Frame under a robot vacuum's brush: it keeps cables and rug edges out, and comes off by finger.

Datums: roller axis, 20 mm above ground; robot centreline, left positive. The roller sweeps 41.6 mm across and brushes over 144 mm. The chassis floor is 2.5 mm thick, its underside 10 mm up. It has three slots, 27.2 to 33.2 mm ahead of the axis, 10.6 wide, centred at -50, 4 and 78. Two openings lie 17.7 to 28.6 behind, 83.8 to 89.9 either side.

A gearbox hangs through the floor at the right, beyond 75.7 mm, from 15 mm behind the axis forward. The roller's left bearing block, 78 to 85 mm out, needs support from below at 14 mm. A rubber strip with a 1.8 mm root, 146 long, hangs 24.5 mm behind the axis.

Stay 6 mm off the ground. Sills drag it backward with 10 N. 100,000 a year.

It must open by finger yet survive sills, so I mould frame, hooks and springs in one piece of ABS.

The plate is 2.5 mm thick with a mouth of 37.2 x 149.3 mm, which clears the roller by about 0.3 mm. Its front edge and the mouth's edges are ramps, and nothing hangs below 6.5 mm. The right front corner is cut away for the gearbox.

Through an open mouth the roller would draw in a cable or rug edge between its blades. So five fore-and-aft bars cross it, 25 mm apart with the middle one on the centreline, 2 mm wide and from 6.5 to 9 mm above ground. They leave no gap wider than 24.5 mm, where the open mouth has 149.3.

The bars come within 11 mm of the roller's axis, where its blades and bristles would strike them. I ask the roller's designer for slots in both, 4 mm wide, centred at -50, -25, 0, 25 and 50 and cut to 10.5 mm from the axis. That leaves 1 mm on each side of a bar and 0.5 mm above it. The price is five strips of floor, 20 of the 144 mm, that the roller doesn't brush in one pass.

Three hooks reach 1.8 mm over the slots' front edges, and the guard swings down about them. At the rear two hairpin latches catch with square 0.8 mm barbs. A hairpin gives a long spring in little height: about 3 N at its end frees the barb.

Backward drag would pull the hooks off. A ramped lug behind each latch fills the opening to within 0.3 mm, so they stay engaged.

Two small posts hold the bearing block up. The rubber strip presses into a 1.5 mm groove.

The part in build123d (millimetres):

```python
"""Roller guard. Three hooks hold its front edge. Two hairpin latches with square barbs hold its rear, one beside the bearing block; a squeeze of 3 N on their ends frees them.
x runs forward from the robot's centre, 32 ahead of the roller axis; y runs left from the centreline, z up from the ground."""

import math
from build123d import *

WALL, DRAFT = 2.5, 0.6
HANDS = (1, -1)  # left, right
UNDER = 10  # the chassis's underside over the ground; the guard's plate lies against it
FLOOR = UNDER + WALL
ROLLER_X = -32
ROLLER_Z = 20
BLOCK = 12
PORT_X = -65.2
GUARD_FRONT = 1
GUARD_END = 86
GUARD_HALF = 18.6
GUARD_LOW = 6.5
GUARD_BARS, GUARD_BAR_W = range(-50, 51, 25), 2
GUARD_HOOKS, GUARD_HOOK_W, LATCH_X, LATCH_W, LATCH_TOP, LATCH_OUT, BARB = (-50, 4, 78), 10, -54, 8, 26, 3.9, 0.8
LATCH_ROOM, LUG_T, LUG_RAMP = 2.6, 1.5, 5  # a latch's room to swing in, and the lug that fills it when the guard is shut
LIP_X, LIP_ROOT, LIP_L = -56.5, 9, 146


def outline(*corners):
    """A polygon; a third number rounds that corner."""
    face = Face(Wire.make_polygon([c[:2] for c in corners]))
    for x, y, r in (c for c in corners if len(c) > 2 and c[2]):
        face = face.fillet_2d(r, [face.vertices().sort_by_distance((x, y, 0))[0]])
    return face if face.normal_at().Z > 0 else -face


def pair(x, y):
    return [(x, hand * y) for hand in HANDS]


def rect(x0, x1, y0, y1, r=0, grow=0):
    (x0, x1), (y0, y1) = sorted((x0, x1)), sorted((y0, y1))
    return outline((x0 - grow, y0 - grow, r), (x1 + grow, y0 - grow, r), (x1 + grow, y1 + grow, r), (x0 - grow, y1 + grow, r))


def patch(length, width, at=(0, 0), r=0):
    return rect(at[0] - length / 2, at[0] + length / 2, at[1] - width / 2, at[1] + width / 2, r)


def prism(sketch, z0, z1, draft=None, on=Plane.XY):
    """The sketch extruded from z0 to z1, narrowing by the draft; up to 3 mm it has none."""
    draft = (DRAFT if abs(z1 - z0) > 3 else 0) if draft is None else draft
    way = on.z_dir * math.copysign(1, z1 - z0)
    solid = extrude(on.offset(z0) * sketch, abs(z1 - z0), dir=way, clean=False, mode=Mode.PRIVATE).solid()
    sides = [f for f in solid.faces() if abs(f.normal_at().dot(way)) < 0.5]
    return solid.draft(sides, Plane(on.offset(z0).origin, z_dir=way), draft) if draft else solid


def pad(sketches, z0, z1, draft=None, on=Plane.XY, mode=Mode.ADD):
    add([prism(s, z0, z1, draft, on) for s in (sketches if isinstance(sketches, list) else [sketches])], mode=mode)


def pocket(sketches, z0, z1, draft=None, on=Plane.XY):
    pad(sketches, z0, z1, draft, on, Mode.SUBTRACT)


ALONG_X = Plane.YZ  # sketches in y and z
ALONG_Y = Plane.XZ  # sketches in x and z; its height runs toward -y
GUARD_CATCH = FLOOR + 0.05
LATCH_GAP = [(0, UNDER - WALL), (0.15, LATCH_TOP - 1.8, 0.8), (1.85, LATCH_TOP - 1.8, 0.8), (2.1, UNDER - WALL)]  # between the legs, outward from the guard's end


def at_guard_ends(corners, width):
    return [prism(outline(*((hand * (GUARD_END + c[0]), *c[1:]) for c in corners)), LATCH_X - width / 2, LATCH_X + width / 2, 0, ALONG_X) for hand in HANDS]


low, front, rear, catch = UNDER - WALL, GUARD_FRONT, PORT_X + 0.4, GUARD_CATCH
fore, aft, edge = ROLLER_X + GUARD_HALF, ROLLER_X - GUARD_HALF, UNDER - 1
window, leg = (-73.8, 75.5), LATCH_OUT - 0.1
latch = [(-1.9, low), (-1.9, UNDER), (-1.7, LATCH_TOP, 2.5), (leg - 0.15, LATCH_TOP, 2.5), (leg, catch + 3), (LATCH_OUT + BARB, catch + 0.6), (LATCH_OUT + BARB, catch), (leg, catch), (leg - 0.1, low), *LATCH_GAP[::-1]]
hook = outline((front - 3, edge), (front, edge), (front + 0.05, catch), (front + 2, catch), (front + 2, catch + 1.2), (front + 1.2, catch + 2), (front - 2.9, catch + 2))
back = LATCH_X - LATCH_W / 2
lug = outline((back + 1, UNDER), (back - LATCH_ROOM + 0.3, UNDER), (back - LATCH_ROOM + 0.3, FLOOR), (back + 1, FLOOR + LUG_RAMP))
with BuildPart() as p:
    pad(outline((front, -75.6), (front, GUARD_END), (rear, GUARD_END, 1.5), (rear, -GUARD_END, 1.5), (ROLLER_X - 15.5, -GUARD_END, 1.5), (ROLLER_X - 15.5, -75.6)), low, UNDER)
    pocket(rect(aft, fore, *window), low, UNDER)
    # Ramps at the front edge and on both sides of the mouth; the rear one holds the lip
    pocket(outline((front, edge), (front, low), (front - 3, low)), -GUARD_END, GUARD_END, 0, ALONG_Y)
    pocket(outline((fore, edge), (fore + 2.4, low), (aft - 2.4, low), (aft, edge)), -window[1], -window[0], 0, ALONG_Y)
    pad([outline((fore + 2.4, low), (fore + 4, GUARD_LOW), (fore + 5, GUARD_LOW), (fore + 8, low)), outline((aft - 2.4, low), (aft - 4, GUARD_LOW), (LIP_X - 2, GUARD_LOW), (LIP_X - 5, low))], -75, 75, 0, ALONG_Y)
    pocket(patch(1.5, LIP_L, (LIP_X, 0)), GUARD_LOW, LIP_ROOT)
    # Bars across the mouth keep cables and rug edges out; the roller's blades and bristles need 4 mm slots to pass them
    pad([rect(aft - 4.5, fore + 4.5, y - GUARD_BAR_W / 2, y + GUARD_BAR_W / 2) for y in GUARD_BARS], GUARD_LOW, edge)
    pad([patch(2, 6, (ROLLER_X + side * 3.5, 81.5)) for side in HANDS], UNDER, ROLLER_Z - BLOCK / 2)  # these hold the bearing block up
    add([prism(hook, -y - GUARD_HOOK_W / 2, -y + GUARD_HOOK_W / 2, 0, ALONG_Y) & prism(patch(20, GUARD_HOOK_W, (front, y)), edge, catch + 3) for y in GUARD_HOOKS])
    sides = prism(patch(LATCH_W, 200, (LATCH_X, 0)), edge, LATCH_TOP + 1) + prism(patch(LATCH_W, 200, (LATCH_X, 0)), edge, low)
    add([end & sides for end in at_guard_ends(latch, LATCH_W + 2)])
    # Ramped lugs behind the latches push the guard forward as it shuts, and keep its hooks home against the floor's drag
    add([prism(lug, -GUARD_END, GUARD_END, 0, ALONG_Y) & prism(patch(20, LUG_T, at), UNDER, FLOOR + LUG_RAMP + 1) for at in pair(back, GUARD_END - 0.2 - LUG_T / 2)])

result = p.part
```
